Two hydraulic cylinders lie inside the feed beam of a drill rig, and wet rock cuttings rain down on it. This part roofs them over at the front. Lengths count from the beam's front end.

- It lies between two rails, 280 apart, 24.5 thick, which also want tying to each other.
- The cylinders come to 15.5 below the rails' underside.
- A carriage slides over the rails, 29 above that underside.
- A rod clamp covers the front 195. Cuttings fall through a slot in its base into the beam and must be able to get out.
- Behind, a cross strap begins at 845.
- Men step on it: 1 kN anywhere.
- It need not come off, since the cylinders are drawn out through the front.
- 60 a year.

A flat plate does the job: 6 mm S355, 280 × 620, laser-cut and welded to both rails, so that it ties them as well as covering the cylinders.

It lies flush with the rails' underside. From there 15.5 mm remain to the cylinders below and 23 mm to the carriage above, enough for a layer of cuttings.

Its ends are set by what must stay open. It begins 200 from the front, just behind the rod clamp, so the clamp's slot can still empty into the beam. It stops at 820, 25 short of the strap.

The thickness comes from a boot. 1 kN in the middle of the 280 mm span, spread over an equal width, bends 6 mm plate with about 42 MPa. Ribs or folded edges would only catch dirt and cost room.

The model, in CadQuery:

```python
"""Beam cover. y runs rearward, with the beam's front end at y = -500; z = 0 is the rails' underside."""

import cadquery as cq

RAIL_X = (140, 205)

cover = (
    cq.Workplane("XY")
    .moveTo(-RAIL_X[0], -300)
    .lineTo(RAIL_X[0], -300)
    .lineTo(RAIL_X[0], 320)
    .lineTo(-RAIL_X[0], 320)
    .close()
    .extrude(6)
)

result = cover
```
